Two radars need a home on the front cross tube of a drone's landing gear: one looks ahead for obstacles, the other straight down for height. Datum: the tube's axis at mid-span, x forward, z up, mm.

A clamp is already on the 22 mm tube. Its flat front face is at x 14, and it measures 42 high, 38 along the tube and 28 front to back. Four M4 screws pass through it at y ±13, z ±16.

The obstacle radar weighs 130 g and fixes from behind by two M3 threads, 56 apart. It must look 12° upward, because the aircraft flies nose-down. The height radar weighs 110 g and is 108 wide by 68 long. It fixes from above by two M3 threads 56 apart, 16 from its rear edge.

Expect rotor vibration, spray and hosing. One per aircraft, 2,000 a year.

One folded plate can carry both radars and fix their angles to each other. It is laser-cut from 2 mm 5052 sheet, 72 mm wide, bent twice at a 2 mm inside radius and anodised.

The middle part lies flat on the clamp and shares its four M4 screws. From 26 mm above the tube's axis the plate leans back by 12°, which aims the obstacle radar. Its two holes are 30 mm up that slope, above the clamp, so a driver reaches them from behind.

At the bottom the plate turns back under the tube as a shelf, 8 mm below the clamp. The height radar hangs from it with a clear view down. Its holes are at x -22, y ±28, beyond the clamp on both counts, so these screws go in straight from above.

The model, in build123d:

```python
"""Front radar plate."""

from math import radians, tan
from build123d import *

BOTH = (-1, 1)
CLEARANCE = {3: 3.4, 4: 4.5, 5: 5.5, 6: 6.4, 8: 8.2}
SHEET, SHEET_R = 2, 2
RADAR_TILT = 12
RADAR_SCREWS = (26, 32)
RADAR_PLATE_W = 72


def slope(degrees):
    return tan(radians(degrees))


def grid(pitch, centre=(0, 0)):
    return [(centre[0] + i * pitch[0] / 2, centre[1] + j * pitch[1] / 2) for i in BOTH for j in BOTH]


def outline(points, radius=0):
    """A polygon with rounded corners."""
    with BuildSketch() as sketch:
        twice_area = sum(a[0] * b[1] - a[1] * b[0] for a, b in zip(points, [*points[1:], points[0]]))
        Polygon(*(points if twice_area > 0 else points[::-1]), align=None)
        if radius:
            fillet(sketch.vertices(), radius)
    return sketch.sketch


def prism(sketch, start, end, plane=Plane.XY, taper=0, mode=Mode.ADD):
    """Extrudes a sketch between two heights over a plane; with taper it narrows toward the end."""
    way = plane.z_dir * (1 if end > start else -1)
    for face in (plane.offset(start) * sketch).faces():
        extrude(face if face.normal_at().dot(way) > 0 else -face, abs(end - start), taper=taper, mode=mode)


def turned(profile, at=(0, 0, 0), along=(0, 0, 1), mode=Mode.ADD):
    """Revolves a profile of (radius, height) about an axis."""
    plane = Plane(at, z_dir=along)
    revolve(plane.location * (Plane.XZ * outline(profile)), Axis(at, along), mode=mode)


def boss(at, d, length, along=(0, 0, 1), taper=0, mode=Mode.ADD):
    """A cylinder from a point; with taper a cone that narrows as it goes."""
    turned([(0, 0), (d / 2, 0), (d / 2 - length * slope(taper), length), (0, length)], at, along, mode)


def hole(at, d, depth, along=(0, 0, -1), taper=0):
    boss(at, d, depth, along, taper, Mode.SUBTRACT)


def bent_strip(line, width):
    """Sheet metal along a centre line in the XZ plane."""
    with BuildSketch() as section:
        with BuildLine():
            FilletPolyline(*line, radius=SHEET_R + SHEET / 2)
        trace(line_width=SHEET)
    prism(section.sketch, -width / 2, width / 2, Plane.XZ)


RADAR_FACE = Pos(14 + SHEET / 2, 0, 26) * Rot(0, -RADAR_TILT, 0)  # the leaning part of a radar plate
RADAR_HOLES = [(s * 28, 30) for s in BOTH]
SHELF_Z, SHELF_HOLES = -30, [(-22, s * 28) for s in BOTH]
shelf = True

x = 14 + SHEET / 2
foot = [(-30, SHELF_Z), (x, SHELF_Z)] if shelf else [(x, -25)]
top = (RADAR_FACE * Pos(0, 0, 44)).position
with BuildPart() as part:
    bent_strip([*foot, (x, RADAR_FACE.position.Z), (top.X, top.Z)], RADAR_PLATE_W)
    for y, z in grid(RADAR_SCREWS):
        hole((x + SHEET, y, z), CLEARANCE[4], 2 * SHEET, (-1, 0, 0))
    for y, z in RADAR_HOLES:
        hole((RADAR_FACE * Pos(SHEET, y, z)).position, CLEARANCE[3], 2 * SHEET, -Plane(RADAR_FACE).x_dir)
    for x, y in SHELF_HOLES if shelf else []:
        hole((x, y, SHELF_Z + SHEET), CLEARANCE[3], 2 * SHEET)

result = part.part
```
